Position lamp of a drone, at the tip of each arm: this part covers the light and closes the opening against rain and knocks.
- Opening: a slot with round ends, 36 × 14 mm, in the plastic nose of the motor pod. Two half shells form it.
- Light: a board 28 × 11.5 mm, fixed to the part from behind. Three LEDs, 3.5 mm square and 2 mm high, stand on it at 6 mm pitch.
- The board's face is the datum; the foremost point of the nose lies 10 mm in front of it.
- The light must be seen from the sides as well as from ahead.
- 400 a year.

To be seen from the side, the lens has to stand out of the nose. It is 12.5 mm deep, so 2.5 mm shows in front, and its edge slopes back in two steps.

Polycarbonate is clear and takes knocks, and 400 a year suit a small mould. The outline is 35.9 × 13.9 mm at the back, which leaves about 0.05 mm a side for fit and glue, and narrows by 0.2 mm toward the front as draft.

A solid block this thick would sink and trap bubbles. It is hollowed from behind to a wall of about 2.3 to 3.3 mm, thinnest under the front slope, with more draft inside than outside. The hollow is 8.6 mm wide: the LEDs reach into it, while the 11.5 mm board rests on the rim. The gate is on that back face, where its mark is hidden inside the pod.

The part in CadQuery (millimetres):

```python
"""Lamp lens. Fills the window in the pod's nose; z points out."""

import cadquery as cq

LENS = (36, 14)


def lens_form(rows=((0, -0.1), (10, -0.3), (11.5, -3), (12.5, -8))):
    sections = [
        cq.Workplane("XY", origin=(0, 0, z))
        .slot2D(LENS[0] + 1.2 * grow, LENS[1] + grow)
        .val()
        for z, grow in rows
    ]
    return cq.Workplane(obj=cq.Solid.makeLoft(sections, True))


def lens_hollow():
    return lens_form(((0, -5.4), (9, -5.8), (10, -8)))


lens = lens_form().cut(lens_hollow())

result = lens
```
